Each rubber track is kept tight by an M16 × 70 screw that pushes the idler's fork forward. We need the part in the track beam that the screw works against.

Take the beam's middle line, at the height of the idler's axle, as datum. The beam's two side plates have their inner faces 36 mm either side of it, and the underside of the beam's top plate lies 54 mm above it. All three are weldable steel. The fork's rear face, 50 mm high, stands ahead; call its normal place zero. It can come back 21 mm when a track is fitted, and the screw must back off as far. The first track roller, 110 mm in diameter, stands in the middle of the beam with its centre 129 mm behind zero and 52 mm below the datum. Your part must lie between 21 and 40 mm behind zero, since a lock nut 15 mm high and the screw's head follow.

Full drive torque at relief pressure puts 12 kN along the screw. Mud and water get in. We need 300 a year.

The part is a nut and a cross wall in one, so I make it a single plate of S355, laser-cut, then drilled and tapped M16. It is 72 mm wide, to fill the beam from side to side, and runs up 54 mm from the datum to the top plate. Three edges can then be welded, and the thrust goes straight into the beam. Below the datum it goes down 25 mm, level with the fork's lower edge.

Thickness is 16 mm, one thread diameter. At 12 kN the thread shears at about 12,000 / (π × 16 × 16 × 0.5) = 30 MPa. Taken as a simple beam over 72 mm, the plate bends with 216 Nm. At the section through the hole, 63 × 16 mm, that is 80 MPa. A thinner plate with a welded nut would also carry it, but adds a piece and a seam beside a thread. The plate takes 16 of the 19 mm allowed.

The hole sits 12 mm above the datum, 42 mm below the top plate, so that a track can be fitted. Backed off 21 mm, the 10 mm high head ends 101 mm behind zero. With the hole on the datum, its corners would meet the first roller after about 9 mm. 12 mm higher, the head clears the roller by 2 mm, and the screw still bears fully on the fork's rear face. The screw and its lock nut move up with the hole.

The thrust then passes 12 mm above the idler's axle, and tips the fork with up to 144 Nm. Friction at the screw's end, 131 mm behind the axle, holds 0.1 × 12,000 × 0.131 = 157 Nm, and the axle's clamped bolts add to that.

CAD program (CadQuery, mm):

```python
"""Adjuster plate."""

import cadquery as cq

WHEEL_Z = 143
BEAM = 36
BEAM_T = 8
BEAM_TOP = 205
FORK_W = 50
FORK_BAR_T = 16
ADJUSTER = 16
ADJUSTER_UP = 12  # above the datum, so that the screw's head clears the first roller as it backs off

bottom = -FORK_W / 2
top = BEAM_TOP - BEAM_T - WHEEL_Z

result = (
    cq.Workplane("XY")
    .moveTo(0, (bottom + top) / 2)
    .rect(2 * BEAM, top - bottom)
    .extrude(FORK_BAR_T)
    .cut(cq.Workplane("XY").moveTo(0, ADJUSTER_UP).circle(ADJUSTER / 2).extrude(FORK_BAR_T))
)
```
